A two-handled lifting frame needs a sliding bar to carry each grip. The bar lies along the 8.4 mm slot in the top of a 40 mm rail and passes through a holder on the rail's last 100 mm, where a hand knob presses on it 50 mm from the rail's end. A second knob, with an M6 x 30 stud, fixes its inner end to a nut in the slot. A standard 22 mm handlebar grip, 132 mm long and closed at the end, is pushed on outside. Pulled right out, the middle of the grip must stand at least 300 mm past the rail's end and take 475 N across the bar, while the inner knob stays just inboard of the holder. Expect rain, grit and constant sliding; 2,000 a year.

The grip fixes the outside at 22 mm, so strength has to come from wall and material. Pulled out, the load acts 378 mm from the holder's knob. A 2 mm wall gives a section modulus of 577 mm³, hence 475 x 378 / 577 = 311 MPa. Ordinary 235 MPa tube would stay bent; heat-treated 42CrMo4 at about 30 HRC has ample reserve.

At 520 mm long, the tube puts the grip's middle 328 mm past the rail and still reaches 126 mm inboard. The 6.6 mm cross hole for the inner knob is 20 mm from that end, where there is little bending.

Stock tube only needs sawing, drilling and a 0.8 mm chamfer on both outer edges, which leads it into grip and holder. Chrome resists wear and rust.

The part in build123d (millimetres):

```python
"""Handle tube. From its inner end at x = 0 toward -X."""

from build123d import *

M6_CLEAR = 6.6
END_CHAMFER = 0.8
TUBE_D = 22
TUBE_WALL = 2
TUBE_L = 520
TUBE_KNOB = 20

with BuildPart() as tube:
    with BuildSketch(Plane.YZ):
        Circle(TUBE_D / 2)
        Circle(TUBE_D / 2 - TUBE_WALL, mode=Mode.SUBTRACT)
    extrude(amount=-TUBE_L)
    chamfer(tube.edges().filter_by(GeomType.CIRCLE).group_by(SortBy.RADIUS)[-1], END_CHAMFER)
    with Locations((-TUBE_KNOB, 0)):
        Cylinder(M6_CLEAR / 2, 2 * TUBE_D, mode=Mode.SUBTRACT)

result = tube.part
```
